This piece holds two mirrors and an antenna mount in line, reaching forward from an upright plate. Datum: the plate's face is y = 0, forward is negative; the beam plane is x = 0; the three supports meet the piece's underside at z = 0.

Three supports, each at least 27 mm wide and 8 mm thick, are centred at y = -4 (the root, which carries everything), -124 and -202. Each has a round-ended tongue 24 x 5 x 1.5 mm on top and M3 threads at x ±8.5. Each must line up with this piece within 0.1 degree.

The antenna mount is 9 mm thick and 48 mm long, centred at x = 59.5, y = -148, and its top stands at z = 2. It has M3 threads 13 mm either side of centre, and between them a thumb screw with a 6 mm collar. Users want the beam marked at y = -181.

Hung parts weigh 0.25 kg. The piece is also used upside down. Indoors, handled; 40 a year.

A flat bar with one side branch reaches every support. It is milled from 6061-T6, 8 mm thick and 27 mm wide, with a branch 52 mm wide that ends at x = 66.5.

Alignment comes from three pockets underneath, 0.03 mm larger than the tongues. The tongues' end centres are 19 mm apart, and 0.03 / 19 is 0.09 degree. So 0.03 mm is the most play allowed: an error of 0.01 mm in both pocket and tongue would make it 0.05 mm, or 0.15 degree. Each pocket is milled to suit its tongue, with 0.01 to 0.03 mm of play after anodising. The pockets are 1.7 mm deep, so the faces meet before the tongues bottom.

The arm and its load pull on the root with about 0.6 N m. The root's screws stand 4 mm from its front edge, so each carries 600 / 4 / 2 = 75 N, well within M3. A hand loads them far more. If it pushes the front end away from the root with 50 N, the arm tips about its rear edge, 3.5 mm from the screws, and each carries 50 x 205 / 3.5 / 2 = 1,460 N more. These two screws are therefore of class 12.9, which in M3 bears 4,900 N.

A groove 9.2 mm wide and 2 mm deep takes the mount's top. A second groove above it sinks the screw heads, with 4 mm of metal left between. A 6.5 mm hole clears the thumb screw's collar, and a 1.8 mm hole marks the beam. Edges are broken by 0.2 mm for the hands.

The model, in build123d:

```python
"""Right arm."""

from build123d import *

CLEAR = {2: 2.4, 2.5: 2.9, 3: 3.4, 4: 4.5, 6: 6.6}  # ISO 273, medium
COUNTERBORE = {2: 4.2, 2.5: 5, 3: 6, 4: 8, 6: 11}
EDGE_BREAK, CORNER_BREAK = 0.2, 0.5  # chamfer on an edge and radius on a corner that a hand meets
FOCUSING_H, COLLIMATING_H = 17, 20  # thickness at the middle
ARM_L, ARM_W, ARM_T, ARM_GAP, ARM_SCREW, ARM_SINK = 206, 27, 8, 0.3, 8.5, 3.3
CARRIER_T = 8
INNER_CARRIER = -128
BEAM_Y = -ARM_L + CARRIER_T + FOCUSING_H
ANTENNA_Y = INNER_CARRIER - COLLIMATING_H
BRANCH_L, BRANCH_Y, BRANCH_R, BEAM_HOLE = 66.5, (-176, -124), 3, 1.8
ROOT_T = 8
TONGUE_L = 24
TONGUE_W = 5
TONGUE_PLAY = 0.03
POCKET_H = 1.7
ARM_JOINTS = (-ARM_L + CARRIER_T / 2, INNER_CARRIER + CARRIER_T / 2, -ROOT_T / 2)
ARM_SCREWS = [(x, y) for y in ARM_JOINTS for x in (-ARM_SCREW, ARM_SCREW)]
TRIM_X, GROOVE_H, HEAD_GROOVE, TRIM_SCREW, COLLAR_HOLE = 59.5, 2, 6.5, 13, 6.5
FRAME_T = 6
CHEEK_T = 1.5
UP, DOWN = (Align.CENTER, Align.CENTER, Align.MIN), (Align.CENTER, Align.CENTER, Align.MAX)


def level(z, points):
    return [Pos(x, y, z) for x, y in points]


def drill(d, depth):
    Cylinder(d / 2, depth, align=DOWN, mode=Mode.SUBTRACT)


def counterbore(d, sink, depth):
    drill(CLEAR[d], depth)
    drill(COUNTERBORE[d], sink)


def span(x0, x1, y0, y1, radius=0, mode=Mode.ADD):
    """A rectangle by its sides."""
    with Locations(((x0 + x1) / 2, (y0 + y1) / 2)):
        if radius:
            RectangleRounded(x1 - x0, y1 - y0, radius, mode=mode)
        else:
            Rectangle(x1 - x0, y1 - y0, mode=mode)


def near(shapes, *points):
    return [shapes.sort_by_distance(p)[0] for p in points]


SIDES = (-1, 1)

long = BRANCH_Y[1] - BRANCH_Y[0]
with BuildPart() as arm:
    with BuildSketch() as outline:
        span(-ARM_W / 2, ARM_W / 2, -ARM_L, -ARM_GAP)
        span(0, BRANCH_L, *BRANCH_Y)
        fillet(near(outline.vertices(), *[(ARM_W / 2, y) for y in BRANCH_Y]), BRANCH_R)
        corners = [(side * ARM_W / 2, y) for side in SIDES for y in (-ARM_L, -ARM_GAP)] + [(BRANCH_L, y) for y in BRANCH_Y]
        fillet(near(outline.vertices(), *corners), CORNER_BREAK)
    extrude(amount=ARM_T)
    with Locations((TRIM_X, sum(BRANCH_Y) / 2, 0)):
        Box(FRAME_T + 2 * CHEEK_T + 0.2, long, GROOVE_H, align=UP, mode=Mode.SUBTRACT)
    with Locations((TRIM_X, sum(BRANCH_Y) / 2, ARM_T)):
        Box(HEAD_GROOVE + 0.5, long, GROOVE_H, align=DOWN, mode=Mode.SUBTRACT)
    with BuildSketch():
        with Locations(*[(0, y) for y in ARM_JOINTS]):
            SlotOverall(TONGUE_L + TONGUE_PLAY, TONGUE_W + TONGUE_PLAY)
    extrude(amount=POCKET_H, mode=Mode.SUBTRACT)
    with Locations(*level(ARM_T, ARM_SCREWS)):
        counterbore(3, ARM_SINK, ARM_T)
    with Locations(*level(ARM_T, [(TRIM_X, ANTENNA_Y + side * TRIM_SCREW) for side in SIDES])):
        drill(CLEAR[3], ARM_T)
    with Locations((TRIM_X, ANTENNA_Y, ARM_T)):
        drill(COLLAR_HOLE, ARM_T)
    with Locations((0, BEAM_Y, ARM_T)):
        drill(BEAM_HOLE, ARM_T)  # marks the beam
    chamfer(arm.edges().group_by(Axis.Z)[0] + arm.edges().group_by(Axis.Z)[-1], EDGE_BREAK)

result = arm.part
```
